Housing for a right-angle drive: a level reducer drives an upright shaft through two mitre gears, 83 across. Two go into each lifting table, 600 a year. Datum: the point where the axes cross; the reducer comes from the front.

- Above: a carrier plate at 52, with a 56 bore 16 deep and four M8 screws at x ±42, y ±24.
- Upper shaft bearing: 52 x 15, from 34 up, with 0.4 of end float. A 40 x 7 lip seal sits from 51 to 58.
- Below: a round cover at -52, which holds the shaft's lower bearing, with an 85 spigot 4 high and four M4 screws on a 93 circle at 45°.
- Front: a flange at 52, 100 square, with an 85 spigot 4 deep and four M6 screws on a 115 circle at 45°.
- A taper plug M16 x 1.5 on the left, 16 below the datum, to fill grease and see the teeth.
- Load: 90 N m; 3.2 kN sideways on the shaft, 76 above the datum. At the motor's peak, for 3 s, 145 N m and 5.1 kN.

Both gears must go in whole, one from below with its shaft and one from the front with its reducer. So the case has two 85 bores, which leave 1 mm round the 83 gears and also centre cover and flange. The neighbours' faces lie 52 from the datum, which makes the body a 104 cube with 9.5 mm of wall at the bores' sides.

It is milled from square 6061-T6 bar: a casting would need a pattern, and the bores would still have to be machined. Cover pilot and bearing seat are bored from below in one set-up, so the shaft's two bearings line up. The bearing seat is 15.4 deep for the end float. Above it a 37 lip separates bearing and seal.

The front bore narrows to 68 behind the gear's rim, which keeps metal round the upright room. A 55.9 spigot, 6 high, centres the case in the carrier and holds the seal. The M8 threads are 17 deep and stand outside the gear room.

CAD program (CadQuery, mm):

```python
"""Gear case. Turns the level drive upward: the reducer enters at -y, the output shaft leaves at the top.

The origin is the middle of the bottom face, 52 below the datum. Names that end in _Z are heights in the lifting table,
where the bottom face lies at CASE_Z. CASE_BACK is the front face, at y = -52.
"""

import math
import cadquery as cq

CARRIER_PLAY = 0.1
LEAD_IN = 0.5
EDGE_BREAK = 0.5
PITCH = {4: 0.7, 5: 0.8, 6: 1, 8: 1.25}
TAP_DRILL = {4: 3.3, 5: 4.2, 6: 5, 8: 6.8}
CARRIER_Z = 256
SPIGOT_D, SPIGOT_H = 56, 6  # the carrier's bore, and the height of the spigot that stands in it
SEAL_W = 7
CASE = 104
CASE_Z = CARRIER_Z - CASE
CASE_EDGE = 1
CASE_ROOM_D, CASE_INLET_DEEP, CASE_THROAT_D, CASE_THROAT_DEEP = 85, 23.5, 68, 30
UPPER_BEARING = (25, 52, 15, 33.6, 7.9)  # 6205: bore, outside, width, inner ring, ball
END_FLOAT = 0.4  # over the 6205, which slides in its H7 seat: weight and tooth thrust keep the shaft down on its lower bearing, in the cover
UPPER_BEARING_Z, CASE_LIP_D, CASE_SEAL_D = 238, 37, 40
CASE_SEAL_Z = CARRIER_Z + SPIGOT_H - SEAL_W
CASE_BOLTS, CASE_TAP = [(x, y) for x in (-42, 42) for y in (-24, 24)], 17
PLUG_D = 16
PLUG_Z = 188
COVER_BOLT_R = 46.5
COVER_TAP = 10
FLANGE_PCD = 115
FLANGE_TAP = 15


def polar(r, degrees):
    return r * math.cos(math.radians(degrees)), r * math.sin(math.radians(degrees))


def round_about(r, count, start=0):
    """Places spread evenly on a circle."""
    return [polar(r, start + 360 * k / count) for k in range(count)]


def chamfered(rows):
    """Rows (diameter, z) or (diameter, z, chamfer) of a closed section, as points (radius, z)."""
    corners, points = [cq.Vector(row[0] / 2, row[1], 0) for row in rows], []
    for k, row in enumerate(rows):
        if len(row) > 2:
            points += [corners[k] + (corners[(k + step) % len(rows)] - corners[k]).normalized() * row[2] for step in (-1, 1)]
        else:
            points.append(corners[k])
    return [(p.x, p.y) for p in points]


def turned(rows):
    """A turned piece, from its half section revolved about z."""
    return cq.Workplane("XZ").polyline(chamfered(rows)).close().revolve(360, (0, 0, 0), (0, 1, 0))


def drilled_deep(size, tapped):
    """Depth of the tap drill under a blind thread."""
    return tapped + 3 * PITCH[size]


def blind_threads(size, tapped, plane, places):
    """The room of blind tapped holes that go into a plane, to subtract."""
    threads = cq.Workplane(plane).pushPoints(places).circle(size / 2).extrude(-tapped)
    drills = cq.Workplane(plane).pushPoints(places).circle(TAP_DRILL[size] / 2).extrude(-drilled_deep(size, tapped))
    return threads.union(drills)


def recess(d, deep):
    """The room of a flat pilot recess under z = 0, with its lead-in, to subtract."""
    return turned([(0, 0), (d + 2 * LEAD_IN, 0), (d, -LEAD_IN), (d, -deep), (0, -deep)])


def square_corners(pcd):
    return round_about(pcd / 2, 4, 45)


ROOM_DEEP = UPPER_BEARING_Z - CASE_Z
SEAT_DEEP = ROOM_DEEP + UPPER_BEARING[2] + END_FLOAT
CASE_INSIDE = [(CASE_ROOM_D, 0, LEAD_IN), (CASE_ROOM_D, ROOM_DEEP), (UPPER_BEARING[1], ROOM_DEEP, LEAD_IN), (UPPER_BEARING[1], SEAT_DEEP), (CASE_LIP_D, SEAT_DEEP), (CASE_LIP_D, CASE_SEAL_Z - CASE_Z), (CASE_SEAL_D, CASE_SEAL_Z - CASE_Z), (CASE_SEAL_D, CASE + SPIGOT_H, LEAD_IN)]
CASE_BACK = cq.Plane(origin=(0, -CASE / 2, CASE / 2), xDir=(1, 0, 0), normal=(0, -1, 0))
CASE_TOP = cq.Plane(origin=(0, 0, CASE), xDir=(1, 0, 0), normal=(0, 0, 1))
CASE_BOTTOM = cq.Plane(origin=(0, 0, 0), xDir=(1, 0, 0), normal=(0, 0, -1))

case = (
    cq.Workplane("XY")
    .box(CASE, CASE, CASE, centered=(True, True, False))
    .edges("|Z").chamfer(CASE_EDGE)
    .faces("<Z or >Z").edges().chamfer(EDGE_BREAK)
)
spigot = (
    cq.Workplane(CASE_TOP)
    .circle((SPIGOT_D - CARRIER_PLAY) / 2)
    .extrude(SPIGOT_H)
    .faces(">Z").edges().chamfer(LEAD_IN)
)
inside = turned([(0, -1), (CASE_ROOM_D + 2, -1), (CASE_ROOM_D + 2, 0), *CASE_INSIDE, (CASE_SEAL_D + 2, CASE + SPIGOT_H), (0, CASE + SPIGOT_H + 1)])
inlet = recess(CASE_ROOM_D, CASE_INLET_DEEP).rotate((0, 0, 0), (1, 0, 0), 90).translate(CASE_BACK.origin)
throat = cq.Workplane(CASE_BACK).circle(CASE_THROAT_D / 2).extrude(-CASE_THROAT_DEEP)
plug = cq.Workplane("YZ", origin=(0, 0, PLUG_Z - CASE_Z)).circle(PLUG_D / 2).extrude(-CASE)

result = (
    case.union(spigot)
    .cut(inside)
    .cut(inlet)
    .cut(throat)
    .cut(plug)
    .cut(blind_threads(6, FLANGE_TAP, CASE_BACK, square_corners(FLANGE_PCD)))
    .cut(blind_threads(8, CASE_TAP, CASE_TOP, CASE_BOLTS))
    .cut(blind_threads(4, COVER_TAP, CASE_BOTTOM, square_corners(2 * COVER_BOLT_R)))
)
```
